- Closes the rear of an acoustic baritone ukulele's body, against the player.
- Rim, half-outline in the plate's own plane from the tail, as corners (x, y, radius): (31, 0, 96), (136, 22, 92), (122, 144, 150), (78, 212, 65), (96, 261, 107), (107, 337, 63), (32, 349, 88).
- A binding and a decorative line, 1.5 mm each, take the outer 3 mm all round.
- The plate is glued to strips that reach 7 mm in from the rim, to a block at each end, and to three cross bars at y 100, 191 and 290.
- No direct string pull; it takes the pressure of the player's body.
- Humidity swings between 40 and 60 %.
- 3,000 a year, at a keen price. It is in full view.

Without string pull to carry, the plate mainly has to stay flat and look good. Solid maple 250 mm wide could move about 2 mm over this humidity range, against three bars glued across it. Plywood hardly moves, needs no matching of halves and costs less, so the back is plywood with a maple face.

It is 2 mm thick. The largest clear span between bars is 94 mm, which such a sheet bridges under a player's body.

The plate is flat, so it can be cut by laser from sheet and glued to a rim levelled in one plane. An arch would need a dished press and a shaped rim. The outline is left oversize for gluing and then routed back to 3 mm inside the rim on the closed body. That leaves 4 mm of glue face on the strips.

CAD program (CadQuery, mm):

```python
"""Back."""

from math import copysign, tan
import cadquery as cq

BODY_L = 349
OUTLINE = [(31, 0, 96), (136, 22, 92), (122, 144, 150), (78, 212, 65), (96, 261, 107), (107, 337, 63), (32, BODY_L, 88)]
PLATE_T = 2
BINDING_T = 1.5
PURFLING_T = 1.5


def rim(inset):
    """The right half of the body's outline, so far inside it, from the tail to the neck."""
    corners = [cq.Vector(0, 0), *(cq.Vector(x, y) for x, y, _ in OUTLINE), cq.Vector(0, BODY_L)]
    along = [(b - a).normalized() for a, b in zip(corners, corners[1:])]
    inward = [cq.Vector(0, 0, 1).cross(d) for d in along]
    line = cq.Workplane("XY").moveTo(0, inset)
    for i, (x, y, r) in enumerate(OUTLINE):
        m, n = inward[i], inward[i + 1]
        corner = cq.Vector(x, y) + (m + n) * (inset / (1 + m.dot(n)))
        radius = r - inset * copysign(1, m.cross(n).z)
        reach = radius * tan(m.getAngle(n) / 2)  # from the corner to the ends of its arc
        start = corner - along[i] * reach
        end = corner + along[i + 1] * reach
        line = line.lineTo(start.x, start.y).tangentArcPoint((end.x, end.y), relative=False)
    return line.lineTo(0, BODY_L - inset)


half = rim(BINDING_T + PURFLING_T).close().extrude(-PLATE_T)
plate = half.union(half.mirror("YZ"))

result = plate
```
